One finger opens and shuts a tool box by this lever, 100,000 of which are needed each year. Heights are from its pin, distances from the box's front wall. The 2.5 mm pin is 10 mm out and passes through two fixed ears, 17.2 mm over their outsides and 14.8 mm between them, which reach 3 mm above the pin and 13.2 mm out. A wire loop, 2.5 mm thick and 26.5 mm clear between its legs, turns in the lever 13.5 mm below the pin and 7 mm out, and pulls upward with up to 160 N on a hook of the lid, where its bar lies 10.8 mm above the pin and 9 mm out. The lever must stop on a plate 1.2 mm thick and 20 mm wide, 28 mm down. A padlock eye, 6 mm wide and 7.4 mm long, stands on that plate 32.5 mm down; the inside of its top is 9.9 mm out, and a 4 mm shackle goes through it in front of the lever. The bench is 52.5 mm below the pin.

The ears and the padlock eye both want the lever to wrap round them, so it is a pressed channel of 1 mm DC01, 20 mm wide and 53 mm long. Holes and window are pierced after forming, which keeps them true.

- **Profile:** the face stands 15 mm out over the ears, then ramps down to 4 mm at the tail, so the shackle has 5 mm. The end flares to 12.8 mm out for a finger.
- **Window:** 8.5 x 12.5 mm, with a raised ridge round it that stiffens the cut tail.
- **Pivots:** 2.6 mm holes hold the pin. The loop's holes are 3.1 mm, for painted wire, and lie 0.3 mm low because the loop pulls to their top.
- **Stop:** a heel on each cheek lands on the plate.
- **Top lip:** 14 mm wide and notched free of the cheeks, so that it swings between the ears.

The part in CadQuery (millimetres):

```python
"""Lever. y runs upward from the pin, and z ("out") from the box's front wall."""

import cadquery as cq

STRIP, LEVER_T = 1.2, 1.0  # latch base (the plate under the heels); lever
LOOP_WIRE = 2.5
PLAY = 0.6
PIN_OUT = 10
PIN_HOLE = 2.6
PIVOT_Y, PIVOT_OUT = -13.5, 7  # the loop's line of pull ends 1.9 behind the pin, which keeps the lever shut
SLACK = PLAY / 2  # the pull takes each pin to one side of its hole
LEVER_W, LEVER_TOP, LEVER_END, LEVER_FILLET = 20, 4.5, -48.5, 2
FACE_OUT, TAIL_OUT, TIP_OUT = 15, 4, 13.5
RAMP_TOP, RAMP_FOOT, TAB_ROOT = -18.5, -28.5, -38.5
CHEEK_TOP, CHEEK_OUT, HEEL_Y, HEEL_OUT = 3, 2, -28, STRIP + 0.1
LIP_W, RELIEF_Y, RELIEF_R = 14, -2, 1.4  # the lip is narrowed to swing between the ears
BOSS, BOSS_Y, BOSS_H = 15, -7, 0.6
RIDGE_W, RIDGE_H, RIDGE_R = 11.5, 0.9, 22
WINDOW_W, WINDOW_L, WINDOW_R = 8.5, 12.5, 1
EYE_Y = -32.5


def rounded(corners):
    """A sketch from corners (x, y, radius)."""
    points = [corner[:2] for corner in corners]
    sketch = cq.Sketch().polygon(points + points[:1])
    for x, y, radius in corners:
        if radius:
            sketch.reset().vertices(cq.NearestToPointSelector((x, y, 0))).fillet(radius)
    return sketch.reset()


def lever_form(inset):
    """All that lies behind the lever's outer face (inset 0) or its inner face (inset LEVER_T)."""
    beyond = cq.Vector(LEVER_END, TIP_OUT) * 2 - cq.Vector(TAB_ROOT, TAIL_OUT)
    side = rounded([(LEVER_TOP, -10, 0), (LEVER_TOP, FACE_OUT, 2.5), (RAMP_TOP, FACE_OUT, 5), (RAMP_FOOT, TAIL_OUT, 6),
                    (TAB_ROOT, TAIL_OUT, 3), (beyond.x, beyond.y, 0), (beyond.x, -10, 0)])
    if inset:
        side = cq.Sketch().face(side.wires().val().offset2D(-inset)[0])

    tab_space = cq.Workplane("XZ", origin=(0, TAB_ROOT + 2, 0)).rect(100, 100).extrude(50)
    tab = cq.Workplane("YZ", origin=(-LEVER_W, 0, 0)).placeSketch(side).extrude(2 * LEVER_W).intersect(tab_space)

    half_w = LEVER_W / 2 - inset
    form = (
        cq.Workplane("YZ", origin=(-half_w, 0, 0))
        .placeSketch(side)
        .extrude(2 * half_w)
        .edges()
        .filter(lambda e: abs(e.Center().x) > 1 and e.Center().z > 0 and e.Center().y > LEVER_END - 5)
        .fillet(LEVER_FILLET - inset)
        .cut(tab_space)
        .union(tab)
    )

    # raised panel
    panel = cq.Sketch().rect(BOSS - 0.8 * inset, BOSS - 0.8 * inset).vertices().fillet(2 - 0.4 * inset).reset()
    boss = (
        cq.Workplane("XY", origin=(0, BOSS_Y, FACE_OUT - inset))
        .placeSketch(panel)
        .extrude(BOSS_H, taper=45)
    )

    # ridge round the window
    ridge_z = TAIL_OUT + RIDGE_H + RIDGE_R
    top, half_top = -RIDGE_R - inset, RIDGE_W / 2 - 0.4 * inset
    ridge = (
        cq.Workplane("XZ", origin=(0, EYE_Y, ridge_z))
        .polyline([(-half_top, top), (-half_top - 2, top - 2), (half_top + 2, top - 2), (half_top, top)])
        .close()
        .revolve(60, (0, 0, 0), (1, 0, 0))
        .rotate((0, EYE_Y, ridge_z), (1, EYE_Y, ridge_z), -30)
    )
    return form.union(boss).union(ridge)


def lever_reliefs():
    """The notches that part the lip from the cheeks."""
    return (
        cq.Workplane("XY", origin=(0, 0, FACE_OUT - LEVER_FILLET))
        .pushPoints([(-LEVER_W / 2, RELIEF_Y + 5), (LEVER_W / 2, RELIEF_Y + 5)])
        .rect(LEVER_W - LIP_W, 10)
        .extrude(2 * LEVER_FILLET)
        .edges("|Z")
        .fillet(RELIEF_R)
    )


edge, tip, over = TAIL_OUT - LEVER_FILLET, TIP_OUT - 1.4 * LEVER_T, 2 * FACE_OUT

# outline and window
window = (
    cq.Workplane("XY")
    .center(0, EYE_Y)
    .rect(WINDOW_W, WINDOW_L)
    .extrude(over)
    .edges("|Z")
    .fillet(WINDOW_R)
)
outline = (
    cq.Workplane("XY")
    .center(0, (CHEEK_TOP + LEVER_END) / 2)
    .rect(LEVER_W, CHEEK_TOP - LEVER_END)
    .extrude(over)
    .edges("|Z and <Y")
    .fillet(2)
    .union(cq.Workplane("XY").rect(LIP_W, 2 * LEVER_TOP).extrude(over))
    .cut(window)
)

# the cheeks, whose heels stop on the base, and the tab's square end
cheeks = (
    cq.Workplane("YZ", origin=(-LEVER_W, 0, 0))
    .polyline([(LEVER_TOP, PIN_OUT), (CHEEK_TOP, PIN_OUT), (CHEEK_TOP, CHEEK_OUT + 3), (CHEEK_TOP - 3, CHEEK_OUT),
               (HEEL_Y + 5, CHEEK_OUT), (HEEL_Y + 2, HEEL_OUT), (HEEL_Y - 2, HEEL_OUT), (EYE_Y, edge),
               (LEVER_END, edge), (LEVER_END, tip), (LEVER_END + over - tip, over), (LEVER_TOP, over)])
    .close()
    .moveTo(0, PIN_OUT)
    .circle(PIN_HOLE / 2)
    .moveTo(PIVOT_Y - SLACK, PIVOT_OUT)
    .circle((LOOP_WIRE + PLAY) / 2)
    .extrude(2 * LEVER_W)
)

result = (
    lever_form(0)
    .cut(lever_form(LEVER_T))
    .cut(lever_reliefs())
    .intersect(outline)
    .intersect(cheeks)
)
```
